For the left handle post of a stand-up wheelchair, please design the clamp that sets its height by hand. Datum is the post's axis at the top end of the fixed post, x rearward.

The fixed post is 40 (along x) by 25 mm, with 3 mm corners. The sliding one inside it is 31.5 by 19.5, with 2.6 mm corners, and moves 190 mm. The user may pull the handle with 200 N per post, up to 370 mm above the datum.

The sliding post must not come out when the clamp is open. For that it has a slot 4.5 mm wide in its rear face, and the fixed post has a 4.2 mm hole over it, 5.5 mm below the top. The clamp is worked by a bought cam lever with an M5 × 20 thread, to lie on the inner side, toward the other post. 500 a year.

A clamp that sits on one post and must grip another has one trap: it can close on the wrong one. So the bore has two steps. The lower 11 mm fit over the fixed post, with 0.15 mm of play at the rear and 0.8 mm more toward the slit, so the jaws never touch it. The upper 20 mm close on the sliding post, with 0.15 mm of play at each jaw.

The slit is 4 mm wide and faces forward, away from the user. Two ears, 8 mm thick each, take the lever's M5 at mid-height of the gripping part, so the jaws close evenly. The ears are 20 mm across together, which is the lever's thread length.

An M4 thread in the rear wall, 5.5 mm below the post's top, takes a screw that passes the fixed post and runs in the slot. It holds the collar in place and stops the handle from pulling out.

It is milled from 6061-T6: the stepped bore needs close fits, and 500 pieces don't justify a die.

The model, in CadQuery:

```python
"""Post collar, left.

The origin is on the post's axis at the collar's lower end, 11 mm below the datum; x runs rearward, y toward the other post, z up.
POST_TOP, COLLAR_Z and COLLAR_SCREW_Z are heights above the floor.
"""

import cadquery as cq

CLEAR = {3: 3.4, 4: 4.5, 5: 5.5, 6: 6.6, 8: 9.0, 10: 11.0}
POST = (40, 25)
POST_TOP = 871
SLIDER = (31.5, 19.5)
COLLAR_SCREW_Z = POST_TOP - 5.5
COLLAR, COLLAR_Z, COLLAR_H, COLLAR_EAR, EARS_W, SLIT = (54, 37), 860, 31, 24, 20, 4
COLLAR_BOLT = (-COLLAR[0] / 2 - 12, (POST_TOP - COLLAR_Z + COLLAR_H) / 2)
COLLAR_PLAY, COLLAR_RELIEF = 0.15, 0.8  # a side; the relief keeps the jaws off the fixed post


def collar_body():
    a, b, c, d = COLLAR[0] / 2, COLLAR[1] / 2, SLIDER[0] / 2 + 0.25, SLIDER[1] / 2 + COLLAR_PLAY
    ear_x, ear_y = -a - COLLAR_EAR, EARS_W / 2
    body = (
        cq.Workplane("XY")
        .moveTo(a, 0)
        .lineTo(a, b - 5)
        .tangentArcPoint((a - 5, b), relative=False)
        .lineTo(-a + 4, b)
        .tangentArcPoint((-a, b - 4), relative=False)
        .lineTo(-a, ear_y + 4.4)
        .tangentArcPoint((-a - 4.4, ear_y), relative=False)
        .lineTo(ear_x + 2, ear_y)
        .tangentArcPoint((ear_x, ear_y - 2), relative=False)
        .lineTo(ear_x, 0)
        .mirrorX()
        .extrude(COLLAR_H)
    )
    bore = cq.Workplane("XY").rect(2 * c, 2 * d).extrude(COLLAR_H).edges("|Z").fillet(2.7)
    return body.cut(bore)


def collar_socket():
    """It fits the post at the rear, and widens toward the slit."""
    a, b = POST[0] / 2 + COLLAR_PLAY, POST[1] / 2 + COLLAR_PLAY
    return (
        cq.Workplane("XY")
        .polyline([(a, b), (-a, b + COLLAR_RELIEF), (-a, -b - COLLAR_RELIEF), (a, -b)])
        .close()
        .extrude(POST_TOP - COLLAR_Z)
        .edges("|Z")
        .fillet(3)
    )


slit = cq.Workplane("XY").box(50, SLIT, COLLAR_H, centered=(False, True, False)).translate((-SLIDER[0] / 2 + 1 - 50, 0, 0))
bolt_clearance = cq.Workplane("XZ").center(*COLLAR_BOLT).circle(CLEAR[5] / 2).extrude(-EARS_W)
bolt_thread = cq.Workplane("XZ").center(*COLLAR_BOLT).circle(5 / 2).extrude(EARS_W)
screw = cq.Workplane("YZ").center(0, COLLAR_SCREW_Z - COLLAR_Z).circle(4 / 2).extrude(COLLAR[0])

collar = (
    collar_body()
    .cut(collar_socket())
    .cut(slit)
    .cut(bolt_clearance)
    .cut(bolt_thread)
    .cut(screw)
)

result = collar
```
